Half of the white cover round a humanoid robot's upper arm. The cover is split along the arm's front-to-back mid-plane, and this half fits the outside of the left arm and the inside of the right.

Datum: the arm's axis, at shoulder height.
- The arm's frame has flat sides 43 mm out, with M2.5 threads on the mid-line 112 and 166 mm down. Frame and drives reach 36 mm to front and back.
- Above, a fixed shoulder cap ends between 55 and 71 mm down. A rubber cuff, 76 by 82 mm, hangs from it to 76 mm down; the cover turns 90° either way round this cuff.
- Below, the elbow axis lies 291 mm down and 14 ahead. The forearm folds by 125°, and a rubber sleeve comes up inside the cover to 245 mm down.
- Technicians remove it with a hex key. Knocks against furniture; damp wiping.

40 a year are needed.

A limb-shaped shell at 40 a year does not carry an injection mould, so it is sintered in PA12 and painted. The wall is 3 mm, for knocks.

The shape is symmetric from side to side, so the other half is a plain mirror image. Each half stops 0.4 mm short of the mid-plane, which leaves an even 0.8 mm seam.

Two posts reach in from the skin to the frame's flat sides, at 112 and 166 mm down. Each has a 3 mm floor under the screw head and a 5.4 mm well, so the M2.5 screws are reached from outside and their heads lie deep.

The top edge is curved, from 70 mm down at front and back to lower at the side. It surrounds the rubber cuff at front and back, but leaves a gap of about 4 mm below it at the side. The hem ends 256 mm down, 35 above the elbow axis. That overlaps the elbow's sleeve by 11 mm and leaves the fold to rubber.

Panel lines 0.8 mm wide and 0.7 deep leave 2.3 mm of wall.

The model, in CadQuery:

```python
"""Upper arm shell A."""

import math
import cadquery as cq

WALL = 3  # shells
SEAM, SEAM_DEPTH = 0.8, 0.7  # gaps between shells, and panel lines
POST_D, WELL_D, POST_FLOOR, POST_HOLE = 9, 5.4, 3, 3.2  # screw posts behind the shells
ARM = ((-296, -46, 46, -38, 46, 2.7, 0), (-251, -50, 50, -42, 50, 2.7, 0), (-206, -54, 54, -48, 53, 2.5, 0), (-156, -55, 55, -53, 54, 2.5, 0), (-98, -52, 52, -54, 53, 2.5, 0), (-81, -50, 50, -51, 51, 2.6, 0),
       (-64, -45, 45, -44, 44, 2.4, 0))
ARM_POSTS = (-112, -166)
ELBOW_FACE = 37
ELBOW_CHEEK = 6
ARM_WEB = ELBOW_FACE + ELBOW_CHEEK


def both(half):
    """A symmetric run of points, from its half at u >= 0."""
    return [(-p[0], *p[1:]) for p in half[::-1] if p[0]] + list(half)


def shifted(points, by):
    """A curve's points moved to its left."""
    ways = [cq.Vector(*points[min(k + 1, len(points) - 1)]) - cq.Vector(*points[max(k - 1, 0)]) for k in range(len(points))]
    return [(p[0] - by * w.y / w.Length, p[1] + by * w.x / w.Length) for p, w in zip(points, ways)]


def line(plane, points):
    """A panel line along a smooth curve."""
    left, right = shifted(points, SEAM / 2), shifted(points, -SEAM / 2)[::-1]
    return plane.spline(left).lineTo(*right[0]).spline(right).close()


AROUND = 32


def section(z, x0, x1, y0, y1, full=2, egg=0):
    """Points round a level section."""
    points = []
    for k in range(AROUND):
        c, s = math.cos(math.tau * (k + 3.5) / AROUND), math.sin(math.tau * (k + 3.5) / AROUND)
        r = (abs(c) ** full + abs(s) ** full) ** (-1 / full)
        points.append(cq.Vector((x0 + x1) / 2 + (x1 - x0) / 2 * r * c * (1 + egg * r * s) / (1 + egg * egg / 2), (y0 + y1) / 2 + (y1 - y0) / 2 * r * s, z))
    return points


def hoop(points):
    return cq.Edge.makeSpline(points, periodic=True, parameters=list(range(len(points) + 1)))


def even(rows):
    """Rows at even steps, on curves that pass through the given ones and never overshoot them."""
    steps = [math.hypot(b[0] - a[0], max(abs(v - u) for u, v in zip(a[1:5], b[1:5]))) for a, b in zip(rows, rows[1:])]
    rates = [[(v - u) / h for u, v in zip(a, b)] for a, b, h in zip(rows, rows[1:], steps)]
    slopes = [rates[0], *([2 * p * q / (p + q) if p * q > 0 else 0 for p, q in zip(a, b)] for a, b in zip(rates, rates[1:])), rates[-1]]
    out, count = [], 2 * len(rows) + 2
    for i in range(count):
        s, k = i * sum(steps) / (count - 1), 0
        while k < len(steps) - 1 and s > steps[k]:
            s, k = s - steps[k], k + 1
        t, h = s / steps[k], steps[k]
        out.append([(1 + 2 * t) * (1 - t) ** 2 * a + t * (1 - t) ** 2 * h * p + t * t * (3 - 2 * t) * b + t * t * (t - 1) * h * q for a, b, p, q in zip(rows[k], rows[k + 1], slopes[k], slopes[k + 1])])
    return out


def body(rows, inset=0):
    """The smooth solid through the rows, or the one that lies so far under its surface."""
    grid, wires = [section(*r) for r in even(rows)], []
    for j, ring in enumerate(grid):
        below, above = grid[max(j - 1, 0)], grid[min(j + 1, len(grid) - 1)]
        points = [p - (ring[(k + 1) % AROUND] - ring[k - 1]).cross(above[k] - below[k]).normalized() * inset for k, p in enumerate(ring)]
        if j in (0, len(grid) - 1):
            level = sum(p.z for p in points) / AROUND
            points = [cq.Vector(p.x, p.y, level) for p in points]
        wires.append(cq.Wire.assembleEdges([hoop(points)]))
    return cq.Workplane(obj=cq.Solid.makeLoft(wires))


def reach(solid, at, way):
    """How far the surface lies from a point inside."""
    at = cq.Vector(*at)
    ray = cq.Edge.makeLine(at, at + cq.Vector(*way) * 100)
    return ray.intersect(solid.val()).Edges()[0].Length()


ARM_TOP = ((0, -70), (30, -73), (60, -86))
ARM_HEM = -256
ARM_LINE = ((0, -229), (18, -227), (30, -219), (36, -206))  # the panel line over the elbow, from the front
ARM_SIDE_LINE = ((-36, -207), (-27, -220), (-16, -226), (20, -226), (34, -220), (44, -207), (60, -203))


def make_upper_arm_shell_a():
    arm = body(ARM)
    half = cq.Workplane().box(100, 140, -ARM_HEM, centered=(False, True, False)).translate((SEAM / 2, 0, ARM_HEM))
    top = cq.Workplane("XZ").spline(both(ARM_TOP)).lineTo(60, 0).lineTo(-60, 0).close().extrude(100, both=True)
    shell = arm.intersect(half).cut(top)

    # Panel lines
    under = body(ARM, SEAM_DEPTH)
    front_line = line(cq.Workplane("XZ", origin=(0, -10, 0)), both(ARM_LINE)).extrude(90)
    side_line = line(cq.Workplane("YZ", origin=(5, 0, 0)), ARM_SIDE_LINE).extrude(70)
    shell = shell.cut(front_line.cut(under)).cut(side_line.cut(under))

    shell = shell.cut(body(ARM, WALL))

    # Posts from the frame out to the shell, each with a well for its screw
    feet = [(0, z) for z in ARM_POSTS]
    web = cq.Workplane("YZ", origin=(ARM_WEB, 0, 0))
    posts = web.pushPoints(feet).circle(POST_D / 2).extrude(20).intersect(body(ARM, WALL / 2))
    holes = web.pushPoints(feet).circle(POST_HOLE / 2).extrude(POST_FLOOR)
    wells = web.workplane(offset=POST_FLOOR).pushPoints(feet).circle(WELL_D / 2).extrude(20)
    shell = shell.union(posts).cut(holes).cut(wells)

    # The small round mark of a flush fastener
    depth = reach(arm, (17, 0, -219), (0, -1, 0)) - 1.2
    dimple = cq.Workplane("XZ", origin=(17, -depth, -219)).circle(3 / 2).extrude(8)
    return shell.cut(dimple)


result = make_upper_arm_shell_a()
```
